Each end of an oil-splashed drive case is closed by a bolted housing, and this part seals that joint; with two in each drive, 1,600 are needed a year. Both joint faces are 160 mm across, the housing's spigot enters a 132 mm bore in the case, and eight M6 bolts stand evenly on a 146 mm circle. Thrust inside the drive pulls the joint apart with up to 5,100 N, and the oil is a synthetic traction fluid.

Bolts that hold 5,100 N, or 640 N each, must not lose their tension, so the sheet is thin: oil-proof fibre card of 0.5 mm, which the bolts squeeze to about 0.42. A thicker soft sheet would settle more.

The ring fills the joint face out to 160 mm. Its bore is 132.4 mm, to pass the spigot without being pinched in the register. The eight holes are 6.6 mm, the usual clearance for M6. That leaves webs of 3.5 mm inside the holes and 3.7 mm outside, enough for a steel-rule die, which cuts the whole outline in one stroke and is cheap to make. With the holes evenly spaced, the gasket fits either end, either face up.

The model, in CadQuery:

```python
"""Case gasket."""

import cadquery as cq

GASKET_SHEET = 0.5
CASE_R = 80
REGISTER_R = 66
BOLT_R, BOLT_ANGLES = 73, [22.5 + 45 * k for k in range(8)]

bore = 2 * REGISTER_R + 0.4
outside = 2 * CASE_R
thickness = GASKET_SHEET

ring = (
    cq.Workplane("XY")
    .circle(outside / 2)
    .circle(bore / 2)
    .polarArray(BOLT_R, BOLT_ANGLES[0], 360, len(BOLT_ANGLES))
    .circle(6.6 / 2)
    .extrude(thickness)
)

result = ring
```
